A camera of about 20 g hangs under a toy quadcopter, and the owner must be able to take it off without tools. This part joins the two. Datum: the belly's flat underside, z = 0, and the body's centre; y points to the tail; mm.
- Two rails run from y = -6.6 to a closed end at 13.1. Their lips begin at x = ±8.1 and leave a slot 1.55 high under the belly, 19.7 wide in all. Above the lips the belly is open, from x = ±8 to ±9.85. The camera goes on from the nose.
- The belly has a rectangular hole, 5.6 wide, from y = -21.65 to -18.4.
- The camera's flat top lies at z = -16.3, with two 1.1 pilots for 1.4 x 5 screws at (±3, -1.6).
- No rattle: it would show in the picture.
- 100,000 a year, used in rooms and gardens.

Rails and hole suggest a sliding plate with a spring catch, moulded in one piece. ABS is stiff enough to carry the camera steadily, and still bends enough for the catch.

The plate is 19.4 mm wide and 1.4 mm thick, which leaves 0.15 mm of play in the slot. Two thin crush ribs on top take it up, with 0.04 mm of interference, so nothing rattles. Ahead of the rails the plate runs on as a tongue. Its catch enters the belly by 1.15 mm, with a ramp toward the tail and a square face toward the nose. To pass, the tongue bends over about 14.4 mm, a strain of 1.5 x 1.4 x 1.15 / 14.4² = 1.2%, which ABS bears. A bevel at its tip lets a fingernail in.

A hollow post with 1.05 mm walls reaches down to the camera. Both screws go in from above, through the plate, and seat on its 1.2 mm floor. The post's root is rounded with 0.5 mm.

CAD program (CadQuery, mm):

```python
"""Camera hanger. x and y are the brief's; z = 0 lies 66.5 below the belly's flat underside."""

import math
import cadquery as cq

HEAD_WALL = 1.05
DRAFT = 1.0
INSIDE_R = 0.5  # corners between the walls of the ABS pieces
SMALL_SCREW = dict(d=1.4, length=5, pilot=1.1, clear=1.6, boss=3.0, well=3.0)
SEAT = 1.2  # plastic under a screw's head
BELLY_Z = 66.5
CAMERA_AT = (0, -24.5, 41.2)
CASE_Z = (-7, 9)
POST_W, POST_Y, HANGER_SCREW_X = 13.6, (-5.8, 2.6), 3
PLATE_W, PLATE_T, TONGUE_W, TONGUE_Y = 19.4, 1.4, 15, -24.5
CATCH_Y, CATCH = -21.5, (5, 2.8, 1.3)
PLATE_REAR, CRUSH_X, CRUSH_W, CRUSH_TIGHT = 13, 7.3, 0.6, 0.04  # two crush ribs press the plate onto the rails' lips
PLATE_Z = BELLY_Z - 0.15 - PLATE_T
RAIL_Y = -6.6


def block(width, ys, z0, z1, draft):
    """A block across x = 0 and between two y at z0, which narrows toward z1 by its draft."""
    depth = ys[1] - ys[0]
    less = 2 * abs(z1 - z0) * math.tan(math.radians(draft))
    return (
        cq.Workplane("XY", origin=(0, sum(ys) / 2, z0))
        .rect(width, depth)
        .workplane(offset=z1 - z0)
        .rect(width - less, depth - less)
        .loft(ruled=True)
    )


def hanger_screws():
    return [(s * HANGER_SCREW_X, sum(POST_Y) / 2) for s in (-1, 1)]


foot, top = CAMERA_AT[2] + CASE_Z[1], PLATE_Z + PLATE_T
a, b, shoulder = PLATE_W / 2, TONGUE_W / 2, RAIL_Y - 1

plate = (
    cq.Workplane("XY", origin=(0, 0, PLATE_Z))
    .polyline([
        (b, TONGUE_Y), (b, shoulder - 3), (a, shoulder), (a, PLATE_REAR - 1), (a - 0.6, PLATE_REAR),
        (0.6 - a, PLATE_REAR), (-a, PLATE_REAR - 1), (-a, shoulder), (-b, shoulder - 3), (-b, TONGUE_Y),
    ])
    .close()
    .extrude(PLATE_T)
    .edges("|Z").edges("<Y")
    .fillet(2)
)

hanger = (
    plate.union(block(POST_W, POST_Y, PLATE_Z, foot, DRAFT))
    .edges(cq.selectors.BoxSelector(
        (-POST_W / 2 - 0.1, POST_Y[0] - 0.1, PLATE_Z - 0.1),
        (POST_W / 2 + 0.1, POST_Y[1] + 0.1, PLATE_Z + 0.1),
    ))
    .fillet(INSIDE_R)  # the post's root
)

hollow = block(
    POST_W - 2 * HEAD_WALL, (POST_Y[0] + HEAD_WALL, POST_Y[1] - HEAD_WALL), top + 0.01, foot + SEAT, DRAFT
)
hanger = hanger.cut(hollow.edges("not >Z").fillet(INSIDE_R))

catch = (
    cq.Workplane("YZ")
    .polyline([
        (CATCH_Y, top), (CATCH_Y + CATCH[1], top),
        (CATCH_Y + 0.5, top + CATCH[2]), (CATCH_Y, top + CATCH[2]),
    ])
    .close()
    .extrude(CATCH[0] / 2, both=True)
)
hanger = hanger.union(catch)

# a bevel lets a fingernail in over the tongue
nail_bevel = (
    cq.Workplane("YZ")
    .polyline([(TONGUE_Y, top - 0.6), (TONGUE_Y + 1.5, top), (TONGUE_Y, top)])
    .close()
    .extrude(b, both=True)
)
# another leads the plate onto the lips
lead_bevel = (
    cq.Workplane("YZ")
    .polyline([(PLATE_REAR - 1, PLATE_Z), (PLATE_REAR, PLATE_Z), (PLATE_REAR, PLATE_Z + 0.3)])
    .close()
    .extrude(a, both=True)
)
hanger = hanger.cut(nail_bevel).cut(lead_bevel)

crush_rib = (
    cq.Workplane("YZ")
    .polyline([
        (RAIL_Y, top), (PLATE_REAR, top),
        (PLATE_REAR - 1.5, BELLY_Z + CRUSH_TIGHT), (RAIL_Y, BELLY_Z + CRUSH_TIGHT),
    ])
    .close()
    .extrude(CRUSH_W / 2, both=True)
)
for s in (-1, 1):
    hanger = hanger.union(crush_rib.translate((s * CRUSH_X, 0, 0)))

screw_holes = (
    cq.Workplane("XY", origin=(0, 0, foot - 1))
    .pushPoints(hanger_screws())
    .circle(SMALL_SCREW["clear"] / 2)
    .extrude(3)
)
hanger = hanger.cut(screw_holes)

result = hanger
```
